- Closes the front and the left side of a square drying oven. Another piece closes the other two sides and meets this one at two opposite corners.
- Inside, the oven is 450 x 450 mm and 405 mm high, with a floor sheet below and a flange on top. All joints are permanent and must hold steam.
- A tube, 50 mm outside and 47 inside, is joined to the front for thermometers. Its middle is 35 mm left of the oven's middle, seen from the front, and 241 mm above the floor.
- 180 °C in use, 220 °C at the overheat cut-out. Steam with traces of salt inside, insulation outside.
- The wall carries the oven's roof with fan and heater, under 20 kg.
- 20 a year.

Steam at 180 °C and welded seams suit 304 sheet. A wall that carries under 20 kg needs little thickness, and 1.52 mm is stiff enough to handle and TIG weld without burning through.

I make the two sides from one sheet with a single fold, 405 mm high and about 453 mm along each leg. A box of two such pieces has two upright seams to weld instead of four, and the folds keep it square while it is tacked. The fold's inside radius is 1.52 mm.

The thermometer port is a plain 47 mm hole, laser cut with the outline. It equals the tube's bore, so the tube can be set against the outside and welded round, and no edge is left inside to catch a probe. The wall is pickled, which also cleans the heat tint from the welds.

The model, in OpenSCAD:

```openscad
// Oven front wall. Two sides of a welded box: the first lies on z = 0 with y up, the second is folded in at +x.
//
// Seen from the front, x runs to the left from the oven's middle; y = 0 on the oven's floor, z = 0 on the front's outside.

$fn = 96;

SKIN = 1.52;
PLATE_T = 3.04;
HEAVY_T = 4.76;
CELL = 40;
DECK_Z = 695;
FLOOR_Z = DECK_Z + CELL + HEAVY_T;
CHAMBER_H = 415;
CEILING_Z = FLOOR_Z + CHAMBER_H;
CAROUSEL_AT = [-137, 365];
OVEN = 450;
OVEN_H = 405;
BREAK_T = 20;
OVEN_Z = CEILING_Z + PLATE_T + BREAK_T + SKIN;
PORT_X = -172;
PORT_Z = 1420;
PORT_D = 50;
TUBE_WALL = 1.5;
eps = 0.01;

function polar(r, angle, about = [0, 0]) = about + r * [cos(angle), sin(angle)];

function arc(r, start, end, about, steps = $fn / 4) =
    [for (k = [0 : steps]) polar(r, start + k * (end - start) / steps, about)];

// Section of a sheet that lies on y = 0 from x0 and folds up at x1; inside radius t.
module folded_sheet(x0, x1, height, t) {
    bend = [x1 - 2 * t, 2 * t];
    polygon(concat(
        [[x0, 0]],
        arc(2 * t, -90, 0, bend),
        [[x1, height], [x1 - t, height]],
        arc(t, 0, -90, bend),
        [[x0, t]]
    ));
}

inside = OVEN;
height = OVEN_H;
port_y = PORT_Z - OVEN_Z;
port_d = PORT_D - 2 * TUBE_WALL;

edge = inside / 2 + SKIN;
port = [CAROUSEL_AT[0] - PORT_X, port_y];

difference() {
    translate([0, height, 0])
        rotate([90, 0, 0])
            linear_extrude(height)
                folded_sheet(-edge, edge, inside + SKIN, SKIN);

    translate([port[0], port[1], -eps])
        cylinder(d = port_d, h = SKIN + 2 * eps);
}
```
